The thin plastic wall of a four-cell battery box bulges when its contact springs push on it: 28 N over each long wall. A metal rail runs beside the wall, and something has to pass the push to the rail.

Datum: the wall's outer face, on its vertical centreline, at the level of the floor on which the box stands.
- Gap from wall to rail: 4 mm. The rail is pressed in sideways and then fixed.
- The rail's top edge is 14.5 mm up.
- The springs push 17.5 mm up, at 18 and 54 mm to each side of the centreline.
- A metal post covers 5 mm to each side of the centreline; its foot reaches 15 mm to each side and 4 mm up.
- The wall ends 72 mm from the centreline, and a motor begins at 76 mm, but higher than 15 mm and at least 20 mm inward of the wall's outer face.
- The box must lift out with the part still on it.

Two per wall, 40 a year.

The part fills a gap whose width varies with the wall and the rail, so it should be springy and start thicker than the gap. A 5 mm foam pad, squeezed to 4 mm as the rail is pressed in, takes up the variation and keeps pushing on the wall.

The foam must be firm. The springs push above the pads, whose middle is 9.4 mm up, so if the wall hinges at the floor, its two pads have to give 28 × 17.5 / 9.4 = 52 N. They bear on 2 × 66 × 10 = 1320 mm² of wall, which makes 0.04 N/mm² at a squeeze of a fifth. A firm closed-cell polyethylene foam can give that. Held squeezed, it slackens over the months, so it is chosen by its creep data, to give 0.04 N/mm² still then, and is firmer when new; soft polyurethane foam gives far less and would let the wall bulge.

It is a plain block, 71 × 10 × 5 mm, cut from self-adhesive foam sheet. The adhesive goes on the box side only, so that the pad leaves with the box and slides off the rail.

The 10 mm height fits between the top of the post's foot at 4 mm and the rail's edge at 14.5 mm. The 71 mm length starts 1 mm beside the post and runs 5 mm past the wall's end, so it backs all of that half, where one short pad would leave the outer cell's contact without support.

The part in OpenSCAD (millimetres):

```openscad
// Foam pad. Foam tape, stuck to the battery box and squeezed by the rail: it backs the box's wall against the contact springs.
//
// The origin is the middle of the stuck face, 41.5 mm from the wall's centreline and 9.4 mm up; x runs along the wall and z out to the rail.

$fn = 96;

PAD_L = 71;
PAD_H = 10;
PAD_T = 5;

translate([-PAD_L / 2, -PAD_H / 2, 0])
    cube([PAD_L, PAD_H, PAD_T]);
```
